This piece closes the gear side of a tiny gearmotor and hangs the whole drive on a sheet-metal flange. With x from the output axis and z from the drive's bottom, it meets a case of 23 × 12.4 mm, centred on x = 5.4, at z = 15.5, where two lips, 21.1 × 10.5 mm over the crush ribs that centre this piece and hollowed to 3.25 mm across round the screws, stand up 1.2 mm; four 1 mm tapping screws come through at x = -4.6 and 15.4, y = ±4.75, with tips at z = 18.5. The flange lies at z = 18 with a window 23.4 × 12.7 mm and M2 screws 28 mm apart; a 5 mm journal with its shoulder at z = 24.9 and a fixed 1 mm pin at x = 5.85, ending at z = 26.2, need guiding, gears fill 9.8 mm round the pin up to z = 20.8, 3.8 mm from there to 24.9, and 9.4 mm round the output up to 24.8, and the wheel's hub starts at z = 27. The journal brings 30 N at stall, the motor may reach 100 °C, pupils should see the gears, and 40,000 are needed yearly.

Seeing the gears and bearing the heat point to clear polycarbonate, injection moulded. Walls are 1 mm with half a degree of draft.

The shell follows the gears. A low roof at z = 22.5 covers the case, and a tower of two joined rounds, 12 and 7 mm across, rises to 26.5 over the output and the pin. That stays 0.5 mm clear of the wheel's hub and passes the flange's window.

The tower's roof is 1.5 mm thick, because it holds the output's bearing, 1.3 mm long past its chamfer: 30 N on 5 × 1.3 mm is about 5 MPa, fine for a greased plain bore. Bearing (5.1 mm) and pin seat (1.05 mm) are formed by pins of the same core, so their distance does not depend on how the mould closes. The shoulder keeps 0.1 mm of end play.

Ears 2.5 mm thick and 32 mm across rest on the flange. The screws cut their own thread in 0.85 mm pilots.

The model, in CadQuery:

```python
"""Gear cover."""

import cadquery as cq

M2_CLEAR = 2.2
EAR_PITCH = 28
OUTPUT_OFF = 5.4  # output axis from the middle of case and window
CASE_L, CASE_W, CASE_R = 23, 12.4, 1.2
WALL, DRAFT = 1, 0.5
EAR_Z = 15.5
EAR_TOP_Z = 18
ROOF_Z = 22.5
TOWER_Z = 26.5
EAR_L, EAR_R, EAR_SLIT = 32, 0.6, 1.1
TOWER_D, SMALL_TOWER_D, EDGE_R = 12, 7, 0.4
TOWER_ROOF = 1.5  # its thickness is the length of the output's outer bearing
INSIDE_R, BORE_LEAD = 0.3, 0.1  # inside corners; half the chamfer at the mouth of the output's bearing
LEAD_IN = 0.3
CASE_SCREW_GRID = (20, 9.5)
CASE_SCREW_D = 1
CASE_SCREW_L = 18
CASE_SCREW_PILOT = 0.85
CASE_BOSS_D = 3.15
HEAD_RECESS_H = 0.5
PIN_BORE = 1.05
BEARING_D = 5.1
MIDDLE_X = 5.85
CASE_SCREWS = [(OUTPUT_OFF + i * CASE_SCREW_GRID[0] / 2, j * CASE_SCREW_GRID[1] / 2) for i in (-1, 1) for j in (-1, 1)]
EAR_HOLES = [(OUTPUT_OFF + i * EAR_PITCH / 2, 0) for i in (-1, 1)]
EAR_ENDS = [(OUTPUT_OFF + i * EAR_L / 2, 0) for i in (-1, 1)]


def level(z):
    return cq.Workplane("XY", origin=(0, 0, z))


def lead_in(x, z, d, way, size=BORE_LEAD):
    """The chamfer at the mouth of a bore that starts at (x, 0, z) and runs up (1) or down (-1)."""
    return cq.Workplane(obj=cq.Solid.makeCone(d / 2 + size, d / 2, size, cq.Vector(x, 0, z), cq.Vector(0, 0, way)))


def rounded_outline(length, width, radius):
    return cq.Sketch().push([(OUTPUT_OFF, 0)]).rect(length, width).reset().vertices().fillet(radius).reset()


def case_room():
    """The inside of the case between its four screw bosses."""
    return (
        cq.Sketch()
        .push([(OUTPUT_OFF, 0)])
        .rect(CASE_L - 2 * WALL, CASE_W - 2 * WALL)
        .reset()
        .push(CASE_SCREWS)
        .circle(CASE_BOSS_D / 2, mode="s")
        .reset()
        .clean()
    )


def tower_outline(inset=0):
    return (
        cq.Sketch()
        .circle(TOWER_D / 2 - inset)
        .push([(MIDDLE_X, 0)])
        .circle(SMALL_TOWER_D / 2 - inset)
        .reset()
        .clean()
    )


tower_room_z = ROOF_Z - 2 * WALL
room_top_z = ROOF_Z - WALL

cover = (
    level(EAR_Z)
    .placeSketch(rounded_outline(CASE_L, CASE_W, CASE_R))
    .extrude(ROOF_Z - EAR_Z, taper=DRAFT)
    .faces(">Z")
    .edges()
    .fillet(EDGE_R / 2)
)
tower = level(ROOF_Z - EDGE_R).placeSketch(tower_outline()).extrude(TOWER_Z - ROOF_Z + EDGE_R, taper=DRAFT)
cover = cover.union(tower).faces(">Z").edges().fillet(EDGE_R)

ears = level(EAR_Z).placeSketch(rounded_outline(EAR_L, CASE_W, EAR_R)).extrude(EAR_TOP_Z - EAR_Z, taper=DRAFT)
ear_holes = level(EAR_Z).pushPoints(EAR_HOLES).circle(M2_CLEAR / 2).extrude(EAR_TOP_Z - EAR_Z)
ear_slits = level(EAR_Z).pushPoints(EAR_ENDS).rect(EAR_L - EAR_PITCH, EAR_SLIT).extrude(EAR_TOP_Z - EAR_Z)
cover = cover.union(ears).cut(ear_holes).cut(ear_slits)

# room for the gears
cover = (
    cover.cut(level(EAR_Z).placeSketch(case_room()).extrude(room_top_z - EAR_Z, taper=DRAFT))
    .edges()
    .filter(lambda e: abs(e.Center().z - room_top_z) < 1e-3)
    .fillet(INSIDE_R)
)
cover = cover.cut(
    level(tower_room_z).placeSketch(tower_outline(WALL)).extrude(TOWER_Z - TOWER_ROOF - tower_room_z, taper=DRAFT)
)

for x, d, lead in ((0, BEARING_D, 2 * BORE_LEAD), (MIDDLE_X, PIN_BORE, LEAD_IN)):  # output's bearing, middle pin's seat
    cover = cover.cut(level(TOWER_Z - TOWER_ROOF).center(x, 0).circle(d / 2).extrude(TOWER_ROOF))
    cover = cover.cut(lead_in(x, TOWER_Z - TOWER_ROOF, d, 1, lead))

cover = cover.cut(
    level(EAR_Z)
    .pushPoints(CASE_SCREWS)
    .circle(CASE_SCREW_PILOT / 2)
    .extrude(HEAD_RECESS_H + CASE_SCREW_L + CASE_SCREW_D - EAR_Z)
)

result = cover
```
